A flat slider in a microscope condenser brings either an open hole or one of two ring stops into the beam. 2,000 a year.

Datum: slider centre; x across, y along.

- Guide: slot 48.2 x 6.2 mm through a round body of 78 mm, centred on the beam.
- Open place: 36 mm clear. Ring stops: two round cells, 30 mm across and 4.8 mm high, 22 mm clear.
- Each cell must shift 1.5 mm every way. Two M3 x 8 set screws push it; they go in and are turned from the -x side at 45 degrees to y, at mid thickness.
- A 2.4 mm spring pushes back from +x, closed in by a pressed plug of 2.72 mm.
- A sprung 2.5 mm ball, up to 9 N, bears on the +x edge at mid thickness, 8 mm toward +y from the beam.
- The slider must not fall out, nor reach more than 175 mm from the beam.

Pockets, edge holes and a sliding fit suit milling from flat bar. I use 6061-T6, 190 x 48 x 6 mm; that leaves 0.2 mm of play in the slot both ways.

The three places are 55 mm apart. With 95 mm of half length and 55 mm of travel the slider reaches 150 mm from the beam.

Each cell lies in a 33 mm pocket, its own 30 mm plus 1.5 mm each way, on a 1 mm floor with a 25 mm hole. The middle hole is 36 mm, with a 41 mm counterbore.

The set screws run in M3 threads from the pocket to 25 mm from the cell's centre, and 3.2 mm key holes continue to the edge. M3 in 6 mm leaves 1.5 mm above and below. Opposite, a 2.7 mm reamed bore takes spring and plug.

Three 1.9 mm dimples on the +x edge, offset by 8 mm, catch the ball. M3 holes 88.5 mm from the centre take stop screws, whose heads meet the round body just past 55 mm.

CAD program (build123d, mm):

```python
"""Phase slider."""

from math import cos, radians, sin
from build123d import *

KEY_ANGLE = 135
SLIDER_T = 6
SLIDER_W = 48
SLIDER_L = 190
SLIDER_PITCH = 55
DETENT_Y = 8
SLIDER_STOP = 88.5
X = Vector(1, 0, 0)
Z = Vector(0, 0, 1)
CUT = Mode.SUBTRACT
SIDES = (-1, 1)
PITCH = {2: 0.4, 2.5: 0.45, 3: 0.5, 4: 0.7, 5: 0.8, 6: 1}


def polar(radius, angle, *rest):
    return (radius * cos(radians(angle)), radius * sin(radians(angle)), *rest)


def aim(at, along, across=None):
    return Plane(origin=at, x_dir=across, z_dir=along).location


def rect(x0, x1, y0, y1, *corner):
    return [(x0, y0, *corner), (x1, y0, *corner), (x1, y1, *corner), (x0, y1, *corner)]


def outline(points):
    """A face through (x, y); a third number rounds that corner, or chamfers it if negative."""
    anticlockwise = sum(a[0] * b[1] - a[1] * b[0] for a, b in zip(points, points[1:] + points[:1])) > 0
    with BuildSketch() as sketch:
        Polygon(*[p[:2] for p in (points if anticlockwise else points[::-1])], align=None)
        for x, y, size in (p for p in points if len(p) > 2):
            corner = sketch.vertices().sort_by_distance((x, y))[0]
            fillet(corner, size) if size > 0 else chamfer(corner, -size)
    return sketch.face()


def pad(points, start, end, draft=0, plane=Plane.XY, mode=Mode.ADD):
    extrude(plane.offset(start) * outline(points), amount=end - start, taper=draft, mode=mode)


def holes(points, along, d, depth, **more):
    return [dict(at=tuple(p), along=tuple(along), d=d, depth=depth, **more) for p in points]


def tapped(points, along, m, depth, pitch=None):
    pitch = pitch or PITCH[m]
    core = round(m - pitch, 2 if m < 4 else 1) if m < 14 else int(2 * (m - pitch) + 0.6) / 2
    return holes(points, along, core, depth + 3 * pitch, tap=m, tap_depth=depth, pitch=pitch)


def reamed(points, along, d, depth):
    return holes(points, along, round(d - 0.2, 1) if d < 13 else round(d) - 0.5, depth, ream=d)


def drill(table):
    cutters = []
    for hole in table:
        r, depth, sink, size = hole["d"] / 2, hole["depth"], hole.get("countersink", 0) / 2, hole.get("tap", hole.get("ream", 0)) / 2
        end = hole.get("tap_depth", depth - 0.5)
        mouth = [(sink, 0), (r, sink - r)] if sink else [(size, 0), (size, end), (r, end)] if size else [(r, 0)]
        section = [(0, -1), (mouth[0][0], -1), *mouth, (r, depth), (0, depth + 0.6 * r)]
        cutters.append(aim(hole["at"], hole["along"]) * Solid.revolve(Plane.XZ * outline(section), 360, Axis.Z))
    if cutters:
        add(cutters, mode=CUT)


def point(frame, *at):
    return (frame * Pos(*at)).position


def way(frame, along=Z):
    return point(frame, *along) - frame.position


KEY_WAYS = [Vector(polar(1, s * KEY_ANGLE, 0)) for s in SIDES]  # keys reach the annulus screws along these
CELLS = (SLIDER_PITCH, -SLIDER_PITCH)
CELL_R = 15
CELL_Z = 1
CELL_TRAVEL = 1.5
CELL_SCREWS = [aim((0, y, SLIDER_T / 2), out) for y in CELLS for out in KEY_WAYS]
CELL_PLUGS = [(SLIDER_W / 2, y, SLIDER_T / 2) for y in CELLS]
STOP_SCREWS = [(-SLIDER_W / 2, s * SLIDER_STOP, SLIDER_T / 2) for s in SIDES]
SLIDER_DIMPLES = [(SLIDER_W / 2, DETENT_Y + k * SLIDER_PITCH, SLIDER_T / 2) for k in (-1, 0, 1)]
SLIDER_HOLES = ([h for c in CELL_SCREWS for h in holes([point(c, 0, 0, 35)], -way(c), 3.2, 10) + tapped([point(c, 0, 0, 25)], -way(c), 3, 10)]
                + tapped(STOP_SCREWS, X, 3, 7) + reamed(CELL_PLUGS, -X, 2.7, 9) + holes(SLIDER_DIMPLES, -X, 1.9, 1))
SLIDER_OUTLINE = rect(-SLIDER_W / 2, SLIDER_W / 2, -SLIDER_L / 2, SLIDER_L / 2, 1.5)
SLIDER_PORTS = [(0, 36, 41), *[(y, 25, 2 * (CELL_R + CELL_TRAVEL)) for y in CELLS]]  # place, clear size, seat

with BuildPart() as slider:
    pad(SLIDER_OUTLINE, 0, SLIDER_T)
    for y, through, seat in SLIDER_PORTS:
        with Locations((0, y, SLIDER_T)):
            CounterBoreHole(through / 2, seat / 2, SLIDER_T - CELL_Z)
    drill(SLIDER_HOLES)

result = slider.part
```
